The axle of a cart's hub-motor wheel stands still while the wheel turns on it. Distances run outward from the outer end of its clamp. The clamp holds a 16 mm diameter over the 40 mm inboard of zero, pressing on a flat 7 mm from the axis. A 17 x 40 x 12 bearing sits at 33 to 45 mm, the motor's fixed 18 mm hub at 55 to 70.5 mm with a 6 x 6 x 12 key centred at 62.5 mm, and a 12 x 32 x 10 bearing from 71.5 mm. On the rear wheels a brake's 16 mm bore also rides on the axle, from 3.5 to 13.5 mm. Only the larger bearing may take thrust.

A 6 mm motor lead enters at the inboard end, and its wires must emerge between larger bearing and hub. The tyre brings 500 N at 53 mm, plus 340 N sideways at the floor, 89 mm below. Motor torque peaks at 28 N m. We need 48 a year.

The worst section is at the clamp's edge: 500 N x 53 mm and 340 N x 89 mm add up to 57 N m. With a 10 mm bore and the flat, that means about 180 MPa, and about 200 MPa with the motor's 28 N m of twist. Mild steel would have a factor of only 1.2, so I take 42CrMo4.

The diameters step so that everything goes on from its own end. A 22 mm collar from 45 to 55 mm locates the larger bearing on one side and the motor hub on the other; a circlip groove behind the bearing makes it take the thrust. The shoulder for the small bearing stands 0.2 mm short, so that bearing floats.

The bore stops at 51.5 mm, under the collar, where a 7 mm side hole lets the wires out. Carried on, it would leave 0.5 mm beneath the 3.5 mm deep key seat. The axle is turned from both ends, then flat, key seat and side hole are milled.

CAD program (CadQuery, mm):

```python
"""Axle. z runs outward, and z = 0 lies 57 mm outside the clamp's outer end; x points at the floor, and flat, key seat and side hole face that way."""

import math
import cadquery as cq

BASE_W = 450
RAIL_T = 20
INNER_W = BASE_W - 2 * RAIL_T
PLATE = 3
TRACK = 517
BOSS_Z = 14.5
OUTER_BEARING, INNER_BEARING = (12, 32, 10, 18.4), (17, 40, 12, 24.4)  # 6201 and 6203: bore, outside, width, inner ring
END_FLOAT = 0.2  # between the 6201 and its shoulder, so that the 6201 takes no thrust
COLLAR_D, COLLAR_FROM, COLLAR_TO = 22, -12, -2
INNER_BEARING_Z = COLLAR_FROM - INNER_BEARING[2]
CARRIER_BORE = 18
KEY_W = 6
KEY_L = 12
KEY_Z = 5.5
KEY_SUNK = 3.5
SEAT_D, SHANK_D, FLAT_AT, FLAT_L = 16, 15.96, 7, 40
MOUNT_X = INNER_W / 2 - PLATE - 0.5  # from the cart's middle to the outer end of the clamp
AXLE_FROM, AXLE_TO, JOURNAL_FROM = MOUNT_X - TRACK / 2 - FLAT_L, 24, -28
AXLE_PRESS_D, AXLE_BORE, AXLE_BORE_TO, OUTLET_D, OUTLET_Z = CARRIER_BORE + 0.04, 10, -5.5, 7, -7.5
MOUTH_D, MOUTH_L = 10.5, 18
GROOVE_D, GROOVE_W = 16.2, 1.1  # DIN 471 17 x 1
LEAD_IN = 0.5


def drill_point(d, angle):
    return d / 2 / math.tan(math.radians(angle / 2))


def turned(*outline):
    """The solid that an outline of (radius, z) sweeps about z."""
    return cq.Workplane("XZ").polyline(outline).close().revolve(360, (0, 0, 0), (0, 1, 0))


AXLE_SHANK = [(SHANK_D / 2 - LEAD_IN, AXLE_FROM), (SHANK_D / 2, AXLE_FROM + LEAD_IN), (SHANK_D / 2, JOURNAL_FROM), (INNER_BEARING[0] / 2, JOURNAL_FROM + 1),
              (INNER_BEARING[0] / 2, COLLAR_FROM), (COLLAR_D / 2, COLLAR_FROM)]
NOSE_SHOULDER = BOSS_Z - END_FLOAT
AXLE_NOSE = [(OUTER_BEARING[0] / 2 - LEAD_IN, AXLE_TO), (OUTER_BEARING[0] / 2, AXLE_TO - LEAD_IN), (OUTER_BEARING[0] / 2, NOSE_SHOULDER), (AXLE_PRESS_D / 2 - LEAD_IN, NOSE_SHOULDER),
             (AXLE_PRESS_D / 2, NOSE_SHOULDER - LEAD_IN), (AXLE_PRESS_D / 2, COLLAR_TO), (COLLAR_D / 2, COLLAR_TO)]

axle = turned((0, AXLE_BORE_TO + drill_point(AXLE_BORE, 140)), (AXLE_BORE / 2, AXLE_BORE_TO), (AXLE_BORE / 2, AXLE_FROM + MOUTH_L + 0.1),
              (MOUTH_D / 2, AXLE_FROM + MOUTH_L), (MOUTH_D / 2, AXLE_FROM), *AXLE_SHANK, *AXLE_NOSE[::-1], (0, AXLE_TO))

groove = cq.Workplane("XY", origin=(0, 0, INNER_BEARING_Z)).circle(COLLAR_D / 2).circle(GROOVE_D / 2).extrude(-GROOVE_W)
flat = cq.Workplane("XY", origin=(FLAT_AT, 0, AXLE_FROM)).box(SEAT_D, SEAT_D, FLAT_L, centered=(False, True, False))
key_seat = cq.Workplane("YZ", origin=(CARRIER_BORE / 2 - KEY_SUNK, 0, KEY_Z)).slot2D(KEY_L, KEY_W, 90).extrude(KEY_W)
outlet = cq.Workplane("YZ", origin=(0, 0, OUTLET_Z)).circle(OUTLET_D / 2).extrude(COLLAR_D)  # the wires leave the bore here

result = axle.cut(groove).cut(flat).cut(key_seat).cut(outlet)
```
